A small servo motor drives a robot's wrist by a toothed belt, and this part holds the motor and lets us tension the belt. Datum is the motor's nominal axis, with x pointing away from the other pulley. The casting offers a flat land 122 mm across with four M5 threads at (±11, ±49). Inside it is a window 102 mm along x by 86 mm, its middle at x = +5, through which the motor hangs.

The motor's flange is 80 mm square and comes up against your part from below. It has a 70 mm pilot, 4 mm high, and four M5 clearance holes on a 90 mm circle at 45° to x; its screws come from the motor's side. The shaft must move at least 2 mm each way along x. The belt's pull peaks at 500 N, centred 26 mm above the motor's face. Greasy, closed space; 200 a year.

The part has to bridge a window, take the motor's screws from below and slide along one line. A flat plate does all three. I cut it by laser from 6 mm mild steel, tap it and zinc plate it. Steel gives the M5 motor screws 6 mm of sound thread without inserts.

It is a disc of 116 mm, so it keeps on the 122 mm land while it slides. The middle hole is 70.3 mm, which centres the motor by its pilot. The four slots lie at (±11, ±49), over the strips of land beside the window. Each is 10.5 mm long and 6 mm wide. An M5 screw therefore has 2.75 mm of travel each way along x and little play across it, so the belt is tensioned without the motor wandering sideways.

CAD program (FreeCAD, mm):

```python
"""Motor plate."""

import math
import FreeCAD as App
import Part
from FreeCAD import Vector

CLEARANCE = {3: 3.4, 4: 4.5, 5: 5.5, 6: 6.6, 8: 9, 10: 11, 12: 13.5, 16: 17.5}
MOTOR_80 = {"pilot": 70, "pcd": 90, "m": 5}
MOTOR_PLATE, MOTOR_PLATE_SCREWS, MOTOR_PLATE_TRAVEL = (116, 6), (22, 98), 4


def polar(radius, angle):
    return radius * math.cos(math.radians(angle)), radius * math.sin(math.radians(angle))


def corners(length, width):
    return [(x * length / 2, y * width / 2) for x, y in ((1, 1), (-1, 1), (-1, -1), (1, -1))]


def ring(pcd, count):
    """The places of a screw ring, which begins half a step from the x axis."""
    first = 180 / count
    return [polar(pcd / 2, first + 360 * k / count) for k in range(count)]


def rounded_slot(length, width, height, radius):
    """A slot cutter, each corner rounded as far as its sides allow."""
    box = Part.makeBox(length, width, height, Vector(-length / 2, -width / 2, 0))
    upright = [e for e in box.Edges if e.BoundBox.ZLength > height / 2]
    return box.makeFillet(min(radius, 0.45 * length, 0.45 * width), upright)


thickness = MOTOR_PLATE[1]
plate = Part.makeCylinder(MOTOR_PLATE[0] / 2, thickness)

# The cutters stand out 1 mm on both sides of the plate
height = thickness + 2
pilot = Part.makeCylinder((MOTOR_80["pilot"] + 0.3) / 2, height, Vector(0, 0, -1))

slot = rounded_slot(CLEARANCE[5] + MOTOR_PLATE_TRAVEL + 1, CLEARANCE[5] + 0.5, height, 3)
slots = [slot.translated(Vector(x, y, -1)) for x, y in corners(*MOTOR_PLATE_SCREWS)]

holes = [Part.makeCylinder(MOTOR_80["m"] / 2, height, Vector(x, y, -1)) for x, y in ring(MOTOR_80["pcd"], 4)]

result = plate.cut([pilot] + slots + holes)
Part.show(result)
```
